The dark face plate of a toy robot's round head, with the lit eyes showing through. Origin: centre of the head's 54.5 mm radius ball; x sideways, y up.

- It sits in a rebate 0.7 mm deep, whose floor is only a ledge roughly 2 mm wide: inside that the head is open. Half outline on the ball: (17, 26), straight to (29, 34), then a curve through (39, 25), (46, 14), (48, 4), (46, −9) to (40, −18), and another through (29, −22), (15, −24.3), (0, −25); straight across the top. The rebate's edge points at the ball's centre.
- A frame round it stands 1.5 mm above the ball. The plate must stay below that.
- Eye lenses pass through at (±23, 2.5), tilted 5°. Each is a pupil 13 × 9.5 mm inside an upper and a lower bracket, 2 mm wide and 24 × 22 mm over both. The brackets' ends stop 1.5 mm from the eye's middle line. All stand on one mask, 1.3 mm thick, which is cemented on the plate's back.
- It must survive a fall on the face.
- 50,000 a year.

The eyes decide the material. Upper and lower bracket slots nearly meet, so without the mask's cement the plate round each pupil hangs on two webs only 2.8 mm wide. In a fall those webs break first, and polycarbonate is much tougher than ABS, but only where no notch is sharp. Sharp corners where the slots end at the webs would cost it most of that lead, so all corners of the eyes' openings are rounded to 0.5 mm. It is moulded in black, so the lamps show only through the lenses.

The plate is a shell of 1.5 mm between radii of 53.9 and 55.4 mm. It rests 0.1 mm above the rebate's floor, which leaves room for cement. Its face stands 0.9 mm above the ball but 0.6 mm below the frame, which shields its edge. In a fall flat on the face, its middle takes the blow.

Its edge points at the ball's centre, like that of the rebate. It therefore widens outward, goes in straight from the front and leaves the tool without slides.

The openings for the eyes are 0.1 mm larger all round than the lenses. To keep that gap at the corners, the lenses' designer is asked to round theirs to 0.4 mm: sharp ones would overlap the ends of the slots by 0.07 mm. The face also has three shallow round dimples, 0.4 mm deep.

The part in FreeCAD (millimetres):

```python
"""Visor."""

import math
import FreeCAD as App
import Part
from FreeCAD import Vector

REACH = 70  # deeper than any shell
FIT = 0.1
PANEL_DEPTH = 0.4
LAMP_PITCH = 46
HEAD_R = 54.5
VISOR_SEAT = 0.7
VISOR_THICK = 1.5
VISOR = ((17, 26), [(29, 34), (39, 25), (46, 14), (48, 4), (46, -9), (40, -18)], [(40, -18), (29, -22), (15, -24.3), (0, -25)])
VISOR_DIMPLES = ((-15.5, 20.5, 3), (15.5, 20.5, 3), (0, -20.5, 5))  # x, y, diameter
EYE_X = LAMP_PITCH / 2
EYE_Y = 2.5
EYE_TILT = 5
EYE = (13, 9.5)
EYE_RING = (24, 22)
EYE_ROUND = 0.5  # at the corners of the openings; the lenses in them need 0.4


def spline(points):
    curve = Part.BSplineCurve()
    curve.interpolate(points)
    return curve.toShape()


def flipped(points):
    """The points on the other side of X = 0, in the opposite order."""
    return [Vector(-p.x, p.y, p.z) for p in reversed(points)]


def beside(points, gap):
    """The points moved by gap to the left of their line."""
    normals = [Vector(a[1] - b[1], b[0] - a[0], 0).normalize() for a, b in zip(points, points[1:])]
    moved = []
    for p, before, after in zip(points, normals[:1] + normals, normals + normals[-1:]):
        mean = (before + after).normalize()
        step = mean * (gap / mean.dot(before))
        moved.append((p[0] + step.x, p[1] + step.y))
    return moved


def polygon(points):
    corners = [Vector(x, y, 0) for x, y in points]
    return Part.Face(Part.makePolygon(corners + corners[:1]))


def stripe(points, width):
    return polygon(beside(points, width / 2) + beside(points, -width / 2)[::-1])


def head_ball(inset):
    """A ball with its poles on Y."""
    return Part.makeSphere(HEAD_R - inset).rotated(Vector(0, 0, 0), Vector(1, 0, 0), -90)


def visor_cone(grow=0):
    """The cone from the middle of the head through the visor's edge, so that the edge stands square to the wall."""
    corner, edge, chin = VISOR

    def seen(point, z):
        x, y = point[0] * (1 + grow / 90), point[1] + grow * (point[1] - 2) / 30
        scale = z / math.sqrt(HEAD_R ** 2 - x * x - y * y)
        return Vector(x * scale, y * scale, z)

    def section(z):
        top = seen(corner, z)
        right = [seen(p, z) for p in edge]
        below = [seen(p, z) for p in chin]
        left = flipped(right)
        top_left = Vector(-top.x, top.y, z)
        return Part.Wire([
            Part.makeLine(top, right[0]),
            spline(right),
            spline(below + flipped(below)[1:]),
            spline(left),
            Part.makeLine(left[-1], top_left),
            Part.makeLine(top_left, top),
        ])

    return Part.makeLoft([section(10), section(60)], True, True)


def eye_plans(grow=0):
    """Each eye is a pupil inside two brackets."""
    w, h = EYE[0] / 2 + grow, EYE[1] / 2 + grow
    pupil = [(-w + 1.5, -h), (w - 1.5, -h), (w, -h + 1.5), (w, h - 1.5), (w - 1.5, h), (-w + 1.5, h), (-w, h - 1.5), (-w, -h + 1.5)]
    a, b = EYE_RING[0] / 2 - 1, EYE_RING[1] / 2 - 1
    line = [(-a, 1.5 - grow), (-a, b - 4), (-a + 4, b), (a - 4, b), (a, b - 4), (a, 1.5 - grow)]
    brackets = [stripe([(x, way * y) for x, y in line], 2 + 2 * grow) for way in (1, -1)]
    return [
        face.rotated(Vector(0, 0, 0), Vector(0, 0, 1), way * EYE_TILT).translated(Vector(way * EYE_X, EYE_Y, 0))
        for way in (1, -1)
        for face in (polygon(pupil), *brackets)
    ]


def eye_openings():
    """Their corners are rounded, because polycarbonate is brittle at a sharp notch."""
    openings = []
    for face in eye_plans(0.1):
        post = face.translated(Vector(0, 0, 20)).extrude(Vector(0, 0, REACH - 20))
        upright = [e for e in post.Edges if e.BoundBox.ZLength > 1]
        openings.append(post.makeFillet(EYE_ROUND, upright))
    return openings


def dimples():
    floor = head_ball(VISOR_SEAT - FIT - VISOR_THICK + PANEL_DEPTH)
    return [Part.makeCylinder(d / 2, REACH - 20, Vector(x, y, 20)).cut(floor) for x, y, d in VISOR_DIMPLES]


visor = head_ball(VISOR_SEAT - FIT - VISOR_THICK).common(visor_cone(-0.2))
visor = visor.cut(head_ball(VISOR_SEAT - FIT))
visor = visor.cut(eye_openings())
visor = visor.cut(dimples())

result = visor
Part.show(result)
```
